Two of the cells in a toy truck need a contact underneath that leads out to a wire. One part should serve both sides of the truck, whose layouts mirror each other. 400,000 a year.

Origin on the cell's axis, x rearward, y outward, mm. The cell is an LR44, 11.6 across, with either its can or its 9 mm cap downward; a spring presses it down with 1.4 N. The seat's walls stand at x -6, x 6 and y 6, and it has 0.2 of height to spare under the cell.

A plastic stud of 1.2 at (4.4, -5.6) can be melted over whatever lies on the floor. A slot 2.3 wide, centred on y 0, leads forward through the wall to x -10.4. The wire is soldered ahead of the wall, which is 1.2 thick. Current: 0.06 A running, 0.12 A at stall.

The spring above supplies the contact force, so this part can be dead flat. That also answers the mirrored sides: the same piece turned over fits the other one, and one die makes both.

It is stamped from 0.2 mm brass strip, pierced and then blanked. Brass solders well and carries 0.12 A with ease, and nickel plating keeps the contact face clean.

A pad of 9.7 × 5 mm lies under the middle of the cell, so it touches can or cap alike. An ear reaches inward to the stud, with a 1.3 mm hole for its 1.2 mm. A tab 2 mm wide passes through the slot with 0.15 mm on each side and ends at x -10.1. Its 0.9 mm hole takes the wire's end before soldering. The joint then lies about 3 mm from the cell's seat, beyond the wall. The slot's sides also keep the piece from turning about its single stud.

The part in build123d (millimetres):

```python
"""Terminal. Lies under a front cell; the left one is the right one turned over.

Drawn as the right one, from the truck's origin: the cell's axis stands at x 6.5, y 7.5, and the seat's floor is z 0.
"""

from build123d import *

FILLET = 0.3
CELL_Y = 7.5
STRIP_T = 0.2
STRIP_Y = 9.4
STRIP_CORNER = 0.5
TERMINAL_X, TERMINAL_Y, TERMINAL_STUD, TERMINAL_EAR = (2.5, 12.2), 4.4, (10.9, 1.9), 1.3
TAB_W, TAB_END, TAB_HOLE = 2, -3.6, 0.9  # the solder tab ends ahead of the seat's front wall
STAKE_HOLE = 1.3


def about(middle, size):
    return (middle - size / 2, middle + size / 2)


def outline(corners, plane, r=0):
    """A polygon; a corner's third number, or r, rounds it."""
    with BuildSketch(plane) as sketch:
        with BuildLine():
            Polyline([c[:2] for c in corners], close=True)
        make_face()
        for c in corners:
            if radius := (c[2] if len(c) > 2 else r):
                fillet(sketch.vertices().sort_by_distance((*c[:2], 0))[0], radius)
    return sketch.sketch


def terminal_corners():
    """Tab, pad and the ear for the stud, with the radius of each corner."""
    (front, back), (near, far), (x, y) = TERMINAL_X, about(CELL_Y, TAB_W), TERMINAL_STUD
    pad = [(front, near), (front, TERMINAL_Y), (x - TERMINAL_EAR, TERMINAL_Y), (x - TERMINAL_EAR, y - TERMINAL_EAR), (back, y - TERMINAL_EAR), (back, STRIP_Y), (front, STRIP_Y), (front, far)]
    return [(TAB_END, near, STRIP_CORNER), *((*corner, FILLET) for corner in pad), (TAB_END, far, STRIP_CORNER)]


with BuildPart() as terminal:
    with BuildSketch():
        add(outline(terminal_corners(), Plane.XY))
        with Locations(TERMINAL_STUD):
            Circle(STAKE_HOLE / 2, mode=Mode.SUBTRACT)
        with Locations((TAB_END + TAB_W / 2, CELL_Y)):
            Circle(TAB_HOLE / 2, mode=Mode.SUBTRACT)
    extrude(amount=STRIP_T)

result = terminal.part
```
